An aileron servo lies inside a drone's wing and goes in from below. Its opening needs a lid that also holds the servo in place.

Datum: the servo's output axis, at the end face of its case; x aft, y outboard, z up. The opening runs from x -25.7 to 14.2 and y -19.7 to 6.7, with 2.2 corner radii. The wing's underside lies about 6 mm below the axis and is slightly curved. The servo's case runs from x -17.5 to 6 and y -17 to 0, and reaches 4 below the axis. The servo's lugs, 1.5 thick and centred on z 0, have M2 holes at x -21 and 9.5, y -11. Threaded inserts lie above them.

The arm is 5 wide, lies at y 1.5 to 3.5 and hangs 13 down through the lid. It swings about 23° each way. At stall it pushes with 35 N. The wing sees 20 m/s of air and summer sun. 200 a year.

One piece does two jobs: it closes the wing and clamps the servo. Two bosses, 6.4 across, reach up to the lugs, so the same M2 screws hold both lid and servo against the inserts. At stall the arm's 0.45 N m acts over lugs 30.5 apart, about 15 N a screw.

The lid is 39.5 x 26, which leaves 0.2 all round in the opening. Its outside is the wing's own surface and its wall is 1 thick. Screw heads sink into 4.4 counterbores with 2 of nylon under them, so they stay out of the airflow.

The arm needs about 5.2 each way where it passes the underside. The slot is 14 long, or 7 each way, and 3.4 wide for a 2 thick arm. Sintered PA12 suits a curved shell with tall bosses, and needs no mould at this volume.

CAD program (CadQuery, mm):

```python
"""Wing servo cover right. Drawn in the wing's frame, where the datum on the servo's axis lies at x 34, y 844.5, z 1."""

import math
import cadquery as cq

CLEAR = {2: 2.4, 3: 3.4, 4: 4.5, 5: 5.5}  # clearance holes by thread
THICKNESS, CAMBER, EDGE = 0.12, 0.025, 1.05  # shares of the chord; half the trailing edge
BOOM_Y = 415
PYLON_WIDTH = 46
TIP_Y = 1050
PYLON_Y = (BOOM_Y - PYLON_WIDTH / 2, BOOM_Y + PYLON_WIDTH / 2)
OUTER = ((PYLON_Y[1], -67, 189), (TIP_Y, -24, 131), CAMBER)
SERVO_LUGS = (-21, 9.5)
SERVO_LUG_Y = -11
SERVO_LUG = 1.5
ARM_Y = (1.5, 3.5)
PUSHROD = 39
SERVO_WINDOW = ((-25.5, 14), (-19.5, 6.5))
AILERON = dict(panel=OUTER, hinge=(73, 2.9), servo_y=844.5, servo_z=1, facing=1)


def foil_point(lead, chord, s, way, camber, inset=0, thick=THICKNESS):
    """A point of a four-digit aerofoil's upper (way 1) or lower side, s squared of the way along the chord."""

    def outside(s):
        u = s * s
        half = 5 * thick * (0.2969 * s - 0.126 * u - 0.3516 * u**2 + 0.2843 * u**3 - 0.1036 * u**4)
        return cq.Vector(lead + u * chord, chord * (4 * camber * u * (1 - u) + way * half) + way * EDGE * u, 0)

    along = (outside(s + 1e-4) - outside(s - 1e-4)).normalized()
    return outside(s) + cq.Vector(along.y, -along.x, 0) * (way * inset)


def foil(lead, chord, camber=0, inset=0, upto=1):
    """An aerofoil, flat, inset from the outside and cut off at a share of its chord."""
    sides, steps = [], [math.sqrt(upto) * k / 10 for k in range(11)]
    for way in (1, -1):
        at = lambda s: foil_point(lead, chord, s, way, camber, inset)
        tangents = [(at(s + 1e-3) - at(s - 1e-3)) * (1 / 2e-3) for s in (steps[0], steps[-1])]
        sides.append(cq.Edge.makeSpline([at(s) for s in steps], tangents=tangents, parameters=steps, scale=False))
    upper, lower = sides
    return cq.Wire.assembleEdges([upper, cq.Edge.makeLine(upper.endPoint(), lower.endPoint()), lower])


def station(panel, y):
    """Leading edge and chord of a tapered panel at y."""
    (y0, lead0, chord0), (y1, lead1, chord1), _ = panel
    share = (y - y0) / (y1 - y0)
    return lead0 + share * (lead1 - lead0), chord0 + share * (chord1 - chord0)


def across(y):
    """The plane of a rib: its x is the panel's x, its y the panel's z."""
    return cq.Plane.named("XZ", origin=(0, y, 0))


def panel_solid(panel, y0, y1, inset=0, upto=1):
    """A length of a panel, or of the room inside it."""
    ribs = [foil(*station(panel, y), panel[2], inset, upto).moved(across(y).location) for y in (y0, y1)]
    return cq.Workplane(obj=cq.Solid.makeLoft(ribs, True))


def rods(d, points, top):
    """Upright cylinders from below the wing to a height."""
    return cq.Workplane("XY", origin=(0, 0, -20)).pushPoints(points).circle(d / 2).extrude(top + 20)


def middle(pair):
    return (pair[0] + pair[1]) / 2


def length(pair):
    return pair[1] - pair[0]


def servo_place(flap):
    """The end of a servo's case, on its output axis, in the panel's frame."""
    return cq.Vector(flap["hinge"][0] - PUSHROD, flap["servo_y"], flap["servo_z"])


def servo_window(flap):
    """The x and y limits of the lid."""
    (x0, x1), (y0, y1), at = *SERVO_WINDOW, servo_place(flap)
    return (at.x + x0, at.x + x1), tuple(sorted(at.y + flap["facing"] * y for y in (y0, y1)))


def servo_screws(flap):
    at = servo_place(flap)
    return [(at.x + x, at.y + flap["facing"] * SERVO_LUG_Y) for x in SERVO_LUGS]


def horn_y(flap):
    return tuple(sorted(flap["servo_y"] + flap["facing"] * y for y in ARM_Y))


flap = AILERON

(xs, ys), at, panel = servo_window(flap), servo_place(flap), flap["panel"]
lug_z = at.z - SERVO_LUG / 2
screws = servo_screws(flap)

room = panel_solid(panel, ys[0] - 2, ys[1] + 2, 1, 0.9).cut(rods(6.4, screws, lug_z))
horn_slot = cq.Workplane("XY", origin=(at.x, middle(horn_y(flap)), 0)).slot2D(14, 3.4).extrude(-20)

lid = (
    cq.Workplane("XY", origin=(middle(xs), middle(ys), lug_z))
    .rect(length(xs), length(ys))
    .extrude(-20)
    .edges("|Z")
    .fillet(2)
    .intersect(panel_solid(panel, ys[0] - 1, ys[1] + 1))
    .cut(room)
    .cut(rods(CLEAR[2], screws, at.z))
    .cut(rods(4.4, screws, lug_z - 2))
    .cut(horn_slot)
)

result = lid
```
